On each side of a walking toy, a swinging lever slides up and down on a fixed stainless rod, 2.5 mm across, by a slot 2.7 mm wide. Something on the rod's plain end must keep the lever on while the chassis is handled, before the body closes over it.

The rod ends 1.95 mm beyond the lever's outer face. The body's wall starts 0.2 mm from that face and will have a round pocket over the rod's end, cut to suit the piece and 0.1 mm deeper than the rod reaches. It also has a window 14.8 mm across, centred 12 mm below the rod, and needs some wall between the two. The toy has two such ends, so 200,000 pieces are needed a year.

The rod is plain cut wire, and a groove for a clip would add a turning step. A small ring pressed on its end does the job without one.

The ring is 1.8 mm long and sits flush with the rod's end, which leaves 0.15 mm to the lever. At 5.6 mm across it overlaps the slot by 1.45 mm on each side. A pocket 0.2 mm larger still leaves 1.7 mm of wall to the window.

The bore is 2.42 mm, so the press stretches it by about 3 %. Nylon (PA6) stands that; ABS would craze in time. The grip only has to last through assembly, since the pocket then shuts the ring in. A lead-in at the bore's mouth starts it on the rod, and a 0.4 mm chamfer on the outer end guides it into the pocket.

The part in CadQuery (millimetres):

```python
"""Rod cap. Pressed on flush with the rod's end, it keeps the lever on.

Its inner end, at z = 0, faces the lever from 0.15 away; z points outward along the rod."""

import cadquery as cq

TIGHT = 0.08
ROD_D = 2.5
ROD_CAP = (5.6, 1.8)

d, length = ROD_CAP
cap = (
    cq.Workplane("XY")
    .circle(d / 2)
    .extrude(length)
    .faces(">Z")
    .edges()
    .chamfer(0.4)
    .faces(">Z")
    .workplane()
    .hole(ROD_D - TIGHT)
)

# A chamfer of 0.3 at the mouth of the bore.
cap = cap.faces("<Z").edges(cq.selectors.RadiusNthSelector(0)).chamfer(0.3)

result = cap
```
